Each of the three casters under a 250 kg vacuum pump needs a plate that heads its wheel fork and swivels freely under a fixed stem, 600 plates a year. Measured up from the plate's underside on the swivel axis, the stem's 35 mm collar sits at 9.8 mm on a needle thrust bearing, 35 mm outside, 20 inside and 4 thick, and a shoulder screw with a 12 mm shoulder, 10 long, and an 18 mm head comes from below with 0.2 mm of end play. Two upright cheeks, 10 mm thick and centred on the axis, meet the underside 21 mm apart and 46 long in front, or 31 apart and 50 long at the rear; they bring up 876 N from a front wheel, whose axle trails the swivel axis by 11.5 mm, or 700 N from the rear one, which trails by 7.5, tilted when a wheel meets a 3 mm floor step.

One plate has to suit both forks, so it is 51 mm wide, which just covers the rear cheeks: 31 + 2 × 10. Its length of 61 leaves 5.5 mm beyond the longer cheeks.

It is laser cut from 12 mm S355 and welded to the cheeks. The bearing's recess and the hole are milled after welding, in one clamping, because the heat pulls the plate out of flat and a laser can't hold the hole's 0.1 mm of play through 12 mm.

The shoulder screw fixes the steel under the bearing: 10 − 4 − 0.2 = 5.8 mm. That makes the recess 6.2 deep, so it swallows the bearing and 2.2 mm of the collar, which shields the needles from dirt. At 35.4 across it centres the bearing with 0.2 mm a side, and the 12.1 hole runs on the screw's shoulder.

At the rear the standing load bends the plate with 700 × 31 / 4 = 5.4 N·m. As the wheel trails, most of this falls on one half of the bearing. Counting only that half's 5.8 mm floor, (35.4 − 12.1) / 2 = 11.7 mm wide beside the hole, that is 83 MPa at rest. The tilt at a step loads one edge of the bearing on top of this and is to be tested.

The part in CadQuery (millimetres):

```python
"""Fork plate."""

import cadquery as cq

FORK_PLATE = (61, 51)
FORK_T = 12
THRUST = (35, 20, 4)
KINGPIN_D = 12
KINGPIN_L = 10
END_PLAY = 0.2
RACE_D, RACE_DEPTH, KINGPIN_HOLE = THRUST[0] + 0.4, FORK_T + THRUST[2] + END_PLAY - KINGPIN_L, KINGPIN_D + 0.1

result = (
    cq.Workplane("XY")
    .box(*FORK_PLATE, FORK_T, centered=(True, True, False))
    .faces(">Z")
    .workplane()
    .cboreHole(KINGPIN_HOLE, RACE_D, RACE_DEPTH)
)
```
